We need the sun gear for the second stage of a small planetary drive, 800 a year. It is driven by a floating carrier disc and turns three planets in grease.

From the drive's output face, the planets lie 10.35 to 17.35 mm deep, the carrier disc 17.5 to 20.5 mm, and the first stage's planets start at 20.65 mm. Planets: module 0.5, 44 teeth, 20 deg, profile shift -0.6, on a 15.75 mm radius. The fixed ring has 107 teeth, and the stage must reduce 6.63:1. The sun passes 3.8 N m steadily and 9.2 N m at peak. A 6 mm tube runs through its middle at another speed and mustn't touch. It has no bearing of its own: the planets centre it.

A reduction of 6.63 with a 107-tooth ring means 19 teeth. On the standard centre distance the sun's shift has to be +0.6, the opposite of the planets'. That suits it, since the root grows to 8.9 mm. With a 6.3 mm bore, 0.15 mm clear of the tube all round, 1.3 mm of steel is left under the teeth. Unshifted teeth would leave 1.0 mm.

At peak each planet takes 9.2 / (3 × 0.00475) = 650 N at the pitch circle, so the gear is 16MnCr5, hobbed and case-hardened.

The teeth run the whole length, 10.15 mm. The front 7 mm meet the planets, and the last 3 mm are bonded into matching teeth in the carrier as a spline. So one hobbing pass cuts gear and coupling, and there is no shoulder, key or thin neck. The teeth are thinned by 0.02 mm for play.

The part in CadQuery (millimetres):

```python
"""Slow sun 6010. Its rear end is bonded into the floating carrier as a spline."""

import math
import cadquery as cq

CARRIER = 10
END_PLAY, SHIM = 0.15, 0.2  # beside each planet, and the spring-steel disc that keeps it off the aluminium
BACKLASH = 0.02
SUN_BORE = 6.3

module = 0.5
sun = 19
shift = 0.6  # modules added to the sun
face = 7
spider = 3

slow = CARRIER + SHIM + END_PLAY  # front of the slow planets
mid = slow + face + END_PLAY  # front of the floating carrier


def polar(r, angle):
    return r * math.cos(math.radians(angle)), r * math.sin(math.radians(angle))


def around(count, first=0):
    return [first + 360 * k / count for k in range(count)]


def flanks(module, teeth, addendum, dedendum, thicker, shift=0, phase=0):
    """Six points for each involute tooth of 20 degrees: root, middle and tip of both flanks."""
    pitch, angle = module * teeth / 2, math.radians(20)
    base, middle = pitch * math.cos(angle), pitch + shift * module
    thick = module * (math.pi / 2 + 2 * shift * math.tan(angle)) + thicker
    involute = lambda r: math.tan(t := math.acos(min(base / r, 1))) - t
    half = lambda r: math.degrees(thick / (2 * pitch) + involute(pitch) - involute(r))
    radii = (middle - dedendum * module, middle, middle + addendum * module)
    return [[polar(r, a + way * half(r)) for way in (-1, 1) for r in radii[::-way]] for a in around(teeth, phase)]


def toothed(plane, teeth):
    """Draws the closed outline of the teeth on a workplane."""
    outline = plane.moveTo(*teeth[-1][5])
    for t in teeth:
        outline = outline.lineTo(*t[0]).threePointArc(t[1], t[2]).lineTo(*t[3]).threePointArc(t[4], t[5])
    return outline.close()


front = slow
back = mid + spider

wheel = (
    toothed(cq.Workplane("XY", origin=(0, 0, -back)), flanks(module, sun, 1, 1.2, -BACKLASH, shift))
    .moveTo(0, 0)
    .circle(SUN_BORE / 2)
    .extrude(back - front)
)

result = wheel
```
